- Guides a generator's warm exhaust air down through the nacelle's floor: about 0.19 m³/s, carrying 4.5 kW of heat.
- Datum: generator axis; y = 0 at the front end of its front feet, and y runs forward.
- The barrel is 450 mm in diameter. Four outlets in its lower half lie between y = 4 and 66 mm, the highest edge 51 mm below the axis.
- A flange and end shield, 470 mm in diameter, follow from y = 72 to 114 mm.
- The floor is 270 mm below the axis. Its openings lie at x = -133 to 227, y = 10 to 102 mm.
- A separate flat plate closes the front at y = 108 mm.
- The generator is lowered in from above, 35 mm behind its place, and then pushed forward.
- Vibration, damp air; no other load.
- Yearly need: 12.

The duct must catch the air from four outlets, yet let the generator drop in. So it is a U of sheet that ends at the height of the generator's axis.

- **Rear wall:** only 4 mm lie between the feet and the outlets. A 2 mm sheet fits there with 1 mm on each side. Its half-round cut of 453 mm clears the barrel by 1.5 mm.
- **Sides:** 473 mm apart inside, so the flange also passes with 1.5 mm. Beside the narrower barrel 11.5 mm stays open at the top; I accept that leak, as the way down is far wider.
- **Size:** 477 mm wide, 107 mm deep and 270 mm high, down to the floor.

DC01 sheet folds cleanly at a 2 mm radius. Two bends make three walls from one laser-cut blank, which leaves no seams at the rear corners. The duct is welded to the floor and painted with the frame.

The model, in FreeCAD:

```python
"""Air duct. Rear wall and sides of the box that the generator's outlets blow into; origin on the generator's axis, 270 mm behind the brief's y = 0."""

import FreeCAD as App
import Part
from FreeCAD import Vector

DECK_Z = -270
DUCT_ENDS = (271, 378)
DUCT_GAP = 1.5
FRAME_D = 450
SHIELD_D = 470
SHROUD_T = 2


def rounded_block(half, rear, front, r):
    """Block from the deck up to the axis, with its two upright rear edges rounded."""
    block = Part.makeBox(2 * half, front - rear, -DECK_Z, Vector(-half, rear, DECK_Z))
    edges = [
        e for e in block.Edges
        if abs(e.CenterOfMass.y - rear) < 1e-3 and abs(e.CenterOfMass.z - DECK_Z / 2) < 1e-3
    ]
    return block.makeFillet(r, edges)


half, (rear, front) = SHIELD_D / 2 + DUCT_GAP + SHROUD_T, DUCT_ENDS
duct = rounded_block(half, rear, front, 2 * SHROUD_T)
duct = duct.cut(rounded_block(half - SHROUD_T, rear + SHROUD_T, front, SHROUD_T))
duct = duct.cut(Part.makeCylinder(FRAME_D / 2 + DUCT_GAP, SHROUD_T, Vector(0, rear, 0), Vector(0, 1, 0)))

result = duct.removeSplitter()
Part.show(result)
```
